Ahead of the lip seals on a concrete mixer's shaft we want a first barrier that keeps sand and slurry off them, yet lets old grease out into the mix when someone pumps the seals.

The shaft is 80 mm in diameter, hardened, and turns at up to 38 rpm either way. Your part sits in a 130 mm hole in the trough's end wall, between the flat face of a seal housing and a steel cover ring. Those two faces end up 5 mm apart when bolted together, and the cover's bore is 110 mm. The housing's bore is 100 mm, and the first lip seal sits in it, flush with the housing's face. The mix is on the cover's side. There are two per machine, so 600 a year, and they get replaced on site.

A flat rubber ring can do both jobs if only its rim is held. I use 6 mm chloroprene sheet, 128 mm outside, which drops into the 130 mm hole.

Bolting up squeezes the rim from 6 to 5 mm. The cover grips the outer 9 mm all round, which also stops the ring from turning with the shaft. The inner 15 mm is left free as a lip. Grease from behind can lift it toward the mix, while the mix pushes it back against the housing and the first lip seal.

The bore is cut at 78 mm and stretches over the 80 mm shaft, which gives it 1 mm of grip all round to wear down.

Flat and of one thickness, it is cut from sheet without a mould, and a spare is easy to carry.

The model, in FreeCAD:

```python
"""Wiper. Drawn as cut: the cover squeezes its rim to 5 mm, and its bore is stretched on the shaft."""

import FreeCAD as App
import Part
from FreeCAD import Vector

TRACK_D = 80
WIPER_D = 128
WIPER_T = 6
WIPER_GRIP = 1

bore = TRACK_D - 2 * WIPER_GRIP
outside = WIPER_D
width = WIPER_T

ring = Part.makeCylinder(outside / 2, width).cut(Part.makeCylinder(bore / 2, width))

result = ring
Part.show(result)
```
